Beside the transformer's tank hangs an upright filter, through which warm oil sinks over silica gel and is dried. This is its body.

All heights are from its lower end. Flanges close it at 0 and at 1,143 mm. Two level pipes, 88.9 mm outside, enter from the same side at 75 and 1,060 mm, and carry the filter's whole weight. A loose screen 250 mm across is pushed up from below, past the lower pipe, until its top is at 152 mm. On it lie 40 litres of gel, which must stay below the upper pipe's mouth. When the screen is drawn out the gel has to run out freely.

Pressure can reach 55 kPa at the tank's relief valve, plus about 20 kPa of oil head. The oil may be at 100 °C, the air at −20 °C. 100 a year.

A round body takes pressure without stiffeners and lets the gel slide out. I roll it from 4 mm S235 sheet and weld one seam, which needs no special tube at 100 a year. Inside, the seam's root can stand 1 to 2 mm proud and would catch the screen, so it is ground flush with the bore, and the shell is then rolled round again.

It is 260 mm outside, so the bore is 252 mm and the screen passes with 1 mm all round. In that bore 40 litres stand 40,000,000/49,900 = 802 mm high. From the screen they reach 954 mm, and the upper pipe's mouth begins at 1,020 mm, so about 65 mm stay free.

Pressure asks for little: 0.075 × 252/(2 × 4) = 2.4 MPa. The 4 mm wall gives sound metal for welding on the flanges and the two pipes that carry the weight.

The two 88.9 mm ports are milled after rolling. Cut in the flat sheet, they would be pulled out of shape by the rolls, and the pipes must enter parallel and 985 mm apart.

The model, in FreeCAD:

```python
"""Filter shell."""

import FreeCAD as App
import Part
from FreeCAD import Vector

DN80_D = 88.9
FILTER_D = 260
FILTER_T = 4
FILTER_Z0, FILTER_Z1, FILTER_PORT_ZS = 635, 1778, (710, 1695)
RIGHT = Vector(1, 0, 0)


def shell(d, t, length, ports=()):
    """A tube along z; ports are (diameter, z, the side that they face)."""
    tube = Part.makeCylinder(d / 2, length).cut(Part.makeCylinder(d / 2 - t, length))
    for port, z, facing in ports:
        tube = tube.cut(Part.makeCylinder(port / 2, d, Vector(0, 0, z), facing))
    return tube


FILTER_SHELL_PORTS = [(DN80_D, z - FILTER_Z0, RIGHT) for z in FILTER_PORT_ZS]

result = shell(FILTER_D, FILTER_T, FILTER_Z1 - FILTER_Z0, FILTER_SHELL_PORTS)
Part.show(result)
```
